Carries the control electronics of a mobile robot. Origin under the middle of the drive axle; x right, y forward, z up from the floor.

- Stands on four spacers with M4 threads, tops at z = 185, at x = ±183, y = −156 and −213. Nothing can support it further forward.
- Computer, 0.85 kg: four M4 at x = −98 ± 35, y = −128 ± 75.
- DIN rail with 1.4 kg of units: three M4 at x = −35, 65 and 165, y = −166.
- Circuit board: six M3 standoffs at x = 20, 85 and 150, y = −105 and −39.
- Units are changed from above, with the tray in place.
- Room: x ±219, y −225 to −26, nothing below z = 180. From z = 188 up, a sensor and its bracket at x = −41 to −19 reach back to y = −43; they are fitted after the tray.
- Goes in from above, between the deck's tabs at x = ±198.
- Floor bumps; dry inside.
- 50 a year.

All the supports are at the back, so the tray reaches 128 mm forward of its front spacers with part of the computer and the board on it. A flat sheet would nod at every bump. I bend up both sides, 16 mm high overall, so that the rims run fore and aft as stiffeners, 13 mm outside the spacers.

The sheet is 2 mm 5052, which bends well and needs no coating indoors. The tray is 392 mm wide and 194 mm deep, and weighs about 0.44 kg. It is laser-cut with two bends, and needs no tooling.

There are only 5 mm free underneath, and no hand gets in there. So the computer and the rail have seven 5.4 mm holes for M4 clinch nuts, and the board six 4.2 mm holes for pressed standoffs. Four 4.5 mm holes take the screws into the spacers. Front and back stay open, without rims.

The part in build123d (millimetres):

```python
"""Electronics tray."""

from build123d import *

SKIN_T = 2
TRAY_Z, TRAY_X, TRAY_Y = 187, 196, (-222, -28)
SPACERS = [(s * 183, y) for s in (1, -1) for y in (-156, -213)]
COMPUTER_AT, COMPUTER_EAR = (-98, -128), (35, 75)
RAIL_Y = -166
RAIL_SCREWS = (-35, 65, 165)
BOARD_AT = (85, -72)
BOARD_HOLES = [(x, y) for x in (-65, 0, 65) for y in (-33, 33)]
UP = (0, 0, 1)
RIGHT = (1, 0, 0)
AHEAD = (0, 1, 0)
HANG = (Align.CENTER, Align.CENTER, Align.MAX)
CUT = Mode.SUBTRACT
CLEAR = {3: 3.4, 4: 4.5, 5: 5.5, 6: 6.6, 8: 9, 10: 11, 12: 13.5}


def facing(point, normal):
    """A place at point, with its z along normal."""
    return Plane(point, x_dir=Vector(normal).cross(Vector(UP)) if abs(Vector(normal).X) > 1e-6 else RIGHT, z_dir=normal).location


def both(size):
    return (-size, size)


def holes(points, normal, d, depth):
    """Holes into a face that looks along normal."""
    with Locations(*[facing(p, normal) for p in points]):
        Cylinder(d / 2, depth, align=HANG, mode=CUT)


def on_z(points, z):
    return [(x, y, z) for x, y in points]


def strip(points, t, r, plane):
    """Section of sheet t thick that lies to the left of a line with square corners, bent at the inner radius r."""
    line = [Vector(*p) for p in points]
    ways = [(b - a).normalized() for a, b in zip(line, line[1:])]
    left = [Vector(-w.Y, w.X) * t for w in ways]
    other = [line[0] + left[0], *(p + a + b for p, a, b in zip(line[1:], left, left[1:])), line[-1] + left[-1]]
    with BuildSketch(plane) as sketch:
        Polygon(*[(p.X, p.Y) for p in line + other[::-1]], align=None)
        for k, (a, b) in enumerate(zip(ways, ways[1:]), 1):
            inner, outer = (other[k], line[k]) if a.cross(b).Z > 0 else (line[k], other[k])
            fillet(sketch.vertices().sort_by_distance(inner)[0], r)
            fillet(sketch.vertices().sort_by_distance(outer)[0], r + t)
    return sketch.sketch


COMPUTER_SCREWS = [(COMPUTER_AT[0] + x, COMPUTER_AT[1] + y) for x in both(COMPUTER_EAR[0]) for y in both(COMPUTER_EAR[1])]
RAIL_HOLES = [(x, RAIL_Y) for x in RAIL_SCREWS]
BOARD_STANDOFFS = [(BOARD_AT[0] + x, BOARD_AT[1] + y) for x, y in BOARD_HOLES]

under = TRAY_Z - SKIN_T
with BuildPart() as part:
    line = [(-TRAY_X, TRAY_Z + 14), (-TRAY_X, under), (TRAY_X, under), (TRAY_X, TRAY_Z + 14)]
    extrude(strip(line, SKIN_T, SKIN_T, Plane.XZ.offset(-TRAY_Y[0])), TRAY_Y[1] - TRAY_Y[0], AHEAD)
    holes(on_z(SPACERS, TRAY_Z), UP, CLEAR[4], SKIN_T)
    holes(on_z(COMPUTER_SCREWS + RAIL_HOLES, TRAY_Z), UP, 5.4, SKIN_T)  # for M4 clinch nuts
    holes(on_z(BOARD_STANDOFFS, TRAY_Z), UP, 4.2, SKIN_T)

result = part.part
```
